Armour panels on a brick-built hand must snap on to its frame and not turn, so each is keyed to two pins or more. The piece wanted here links a round hole in the frame with a cross-shaped hole in the panel.

Take the seam between frame and panel as datum, with the common axis of both holes square to it.
- Frame side: a 4.9 mm round hole, 8 mm deep, with a recess 6.2 mm across and 0.9 mm deep at each mouth.
- Panel side: a cross hole at least 8 mm deep, 4.74 mm over one pair of arms and 4.66 mm over the other, arms 1.86 mm wide.
- If the model is lifted by a panel on two of these, each is pulled with 5 N. It must hold that, yet come out by hand.
- Two of them also serve as the pivots of a hatch, where the round end turns with friction.
- It is pushed in many times, by children. 560,000 are needed each year.

One end snaps and the other keys, so the piece is half sprung pin and half cross axle. Acetal suits it, because the round end must flex at every use and also turn dry in ABS.

The shank is 4.97 mm, which grips the 4.9 mm hole by 0.07 mm. Its lips are 5.5 mm across and must close by 0.6 mm to pass. A closed tube couldn't do that, so the shank has a 3 mm bore and a slot 1.6 mm wide and 6.7 mm long. The lips are pared to an oval, so they stand out only in the direction in which the halves spring. Their back slopes at 45° and should let go at about 25 N, five times the lifting load.

A collar of 5.9 x 0.8 mm sinks into the frame's recess, so the panel can sit on the seam. Above it stand 7.9 mm of cross, 4.70 mm over arms of 1.84 mm, with a 0.3 mm lead-in. A 1.2 mm floor, which the slot doesn't reach into, ties the two ends together.

The cross is gripped by 0.04 mm over one pair of its arms, and holds the panel by that friction alone; whether it bears the 5 N is still to be tried. Grips of 0.04 and 0.07 mm need brick moulds that hold 0.01 mm. From ordinary ones, which hold 0.1 mm, some pins would be loose and others would jam.

CAD program (CadQuery, mm):

```python
"""Axle pin. A pin below the collar, one length of cross axle above it."""

import math
import cadquery as cq

U = 8                                       # pitch of holes and studs
PLAY = 0.1                                  # each face stands back from the grid by this
HOLE = 4.9
RECESS_DEEP = 0.9
AXLE, AXLE_ARM = 4.7, 1.84                  # cross axle
PIN, PIN_BORE, COLLAR = 4.97, 3.0, 5.9
LIP, LIP_BACK = 5.5, 0.55                   # across the lips, and their crest from the end of the hole
SLOT, SLOT_LONG, BRIDGE = 1.6, 6.8, 1.2     # the slot that lets them spring, and what is left of the pin behind it
LEAD_IN = 0.3                               # chamfer on the free end of the cross axle


def cross_bar(high):
    """A length of cross axle along z, from z = 0; its free end has a lead-in."""
    a, r = AXLE_ARM / 2, AXLE / 2
    e = math.sqrt(r**2 - a**2)
    return (
        cq.Workplane("XY")
        .moveTo(e, -a)
        .threePointArc((r, 0), (e, a))
        .lineTo(a, a)
        .lineTo(a, e)
        .threePointArc((0, r), (-a, e))
        .lineTo(-a, a)
        .lineTo(-e, a)
        .threePointArc((-r, 0), (-e, -a))
        .lineTo(-a, -a)
        .lineTo(-a, -e)
        .threePointArc((0, -r), (a, -e))
        .lineTo(a, -a)
        .close()
        .extrude(high)
        .faces(">Z")
        .edges()
        .chamfer(LEAD_IN)
    )


def pin_end(long):
    """Half the outline of a pin's shank, from the collar to its tip. The lip has a lead-in, and a back of 45 degrees that lets go at about 25 N."""
    crest, tip = long - LIP_BACK, long - PLAY
    return [
        (PIN / 2, RECESS_DEEP - PLAY),
        (PIN / 2, crest - (LIP - PIN) / 2),
        (LIP / 2, crest),
        (HOLE / 2 - 0.05, tip),
        (PIN_BORE / 2, tip),
    ]


def spring(body, end):
    """Slots the pin's end that lies at z = end, and pares its lips to an oval that passes a hole once the halves have closed."""
    oval = (
        cq.Workplane("XY", origin=(0, 0, end))
        .circle(U / 2)
        .slot2D(LIP + 0.06, HOLE, 90)
        .extrude(BRIDGE, both=True)
    )
    slot = cq.Workplane("XY", origin=(0, 0, end)).box(U, SLOT, 2 * SLOT_LONG)
    return body.cut(oval).cut(slot)


long = U

collar = RECESS_DEEP - PLAY
pin = (
    cq.Workplane("XZ")
    .polyline([
        (0, -BRIDGE),
        (PIN_BORE / 2, -BRIDGE),
        *[(r, -z) for r, z in pin_end(U)[::-1]],
        (COLLAR / 2, -collar),
        (COLLAR / 2, 0),
        (0, 0),
    ])
    .close()
    .revolve(360, (0, 0, 0), (0, 1, 0))
    .union(cross_bar(long - PLAY))
)

result = spring(pin, -U)
```
